A camera mount has three direct-drive joints, and each needs a hollow shaft that carries the next link. Measured from the housing's back, two ball bearings of 12 mm bore lie at 1 to 6 mm and 17 to 22 mm, with a loose spacer between their inner rings. A nut, M12 x 0.75, clamps the rings from the back and may reach 4.8 mm behind the housing. The motor's bell has a web from 26.5 to 28 mm with a 12.5 mm bore; the next link sits on it with the same bore, and four M3 screws on a 24 mm circle come through both, reaching to 23 mm. Cable plugs need a 9 mm way through. The motor gives 0.5 N m, but a parachute opening bends the shaft with about 12.5 N m at the front bearing. 180 a year.

The 9 mm cable way inside a 12 mm bearing leaves a wall of only 1.5 mm, so the material must be strong. In cold-drawn stainless 303 the section has 116 mm³, and 12.5 N m makes 108 MPa; the steel yields at 205 or more. It is turned in one piece with its flange, so no press fit has to carry the moment.

The flange is 29.5 mm across and 3.5 mm thick, seven turns of M3. The link's screws pull link, web and flange together. A 12.5 mm spigot stands 3 mm out of the flange and centres both the bell and the link.

Behind the flange a 1 mm land, 14.4 mm across, touches only the bearing's inner ring and keeps the flange off the outer one. At the back are the M12 x 0.75 thread and a relief groove 0.5 mm deep. The wall there is 1 mm, but the bending has died out by the rear bearing.

The model, in build123d:

```python
"""Joint shaft."""

import math
from build123d import *

Z = Vector(0, 0, 1)
CUT = Mode.SUBTRACT


def polar(r, degrees):
    return r * math.cos(math.radians(degrees)), r * math.sin(math.radians(degrees))


def ring_of(r, count, first=0):
    return [polar(r, first + 360 * k / count) for k in range(count)]


def level(points, z):
    return [(x, y, z) for x, y in points]


JOINT_L = 28
BELL_SCREWS = ring_of(12, 4, 45)
JOINT_BEARING, BEARING_LOW, BEARING_HIGH = (12, 21, 5), 1, 17  # two 6801 bearings
SHAFT_D, SHAFT_BORE, SHAFT_HEAD, SHAFT_FLANGE, BELL_WEB = JOINT_BEARING[0], 9, 12.5, 29.5, 1.5  # the cables' plugs pass the bore


def outline(plane, points):
    """A sketch through the corners (u, v) or (u, v, radius)."""
    with BuildSketch(plane) as sketch:
        Polygon(*[p[:2] for p in points], align=None)
        for u, v, r in (p for p in points if len(p) > 2):
            fillet(sketch.vertices().sort_by_distance((u, v, 0))[0], r)
    return sketch.sketch


def rods(points, way, d, length, mode=Mode.ADD):
    with Locations(*[Plane(p, z_dir=way).location for p in points]):
        Cylinder(d / 2, length, align=(Align.CENTER, Align.CENTER, Align.MIN), mode=mode)


def holes(points, way, d, depth):
    rods(points, way, d, depth, CUT)


def revolved(profile, mode=Mode.ADD):
    """A profile in r, z about the z axis."""
    revolve(outline(Plane.XZ, profile), Axis.Z, mode=mode)


def relief(r, step, z0, z1):
    """A thread's relief groove in a profile."""
    return [(r, z0), (r + step, z0), (r + step, z1), (r, z1)]


BEARING_TOP, FLANGE_Z = BEARING_HIGH + JOINT_BEARING[2], (JOINT_L - 5, JOINT_L - BELL_WEB)
SHAFT_END = BEARING_LOW - 5
SHAFT_RELIEF = (BEARING_LOW - 0.8, BEARING_LOW + 0.7)
LAND_R = 7.2
SHAFT_PROFILE = [(SHAFT_BORE / 2, SHAFT_END), (SHAFT_D / 2 - 0.5, SHAFT_END), (SHAFT_D / 2, SHAFT_END + 0.5), *relief(SHAFT_D / 2, -0.5, *SHAFT_RELIEF), (SHAFT_D / 2, BEARING_TOP), (LAND_R, BEARING_TOP), (LAND_R, FLANGE_Z[0]),
                 (SHAFT_FLANGE / 2, FLANGE_Z[0]), (SHAFT_FLANGE / 2, FLANGE_Z[1]), (SHAFT_HEAD / 2, FLANGE_Z[1]), (SHAFT_HEAD / 2, JOINT_L + 1.2), (SHAFT_HEAD / 2 - 0.3, JOINT_L + 1.5),
                 (SHAFT_BORE / 2 + 0.5, JOINT_L + 1.5), (SHAFT_BORE / 2, JOINT_L + 1)]

with BuildPart() as shaft:
    revolved(SHAFT_PROFILE)
    holes(level(BELL_SCREWS, FLANGE_Z[0]), Z, 3, FLANGE_Z[1] - FLANGE_Z[0])

result = shaft.part
```
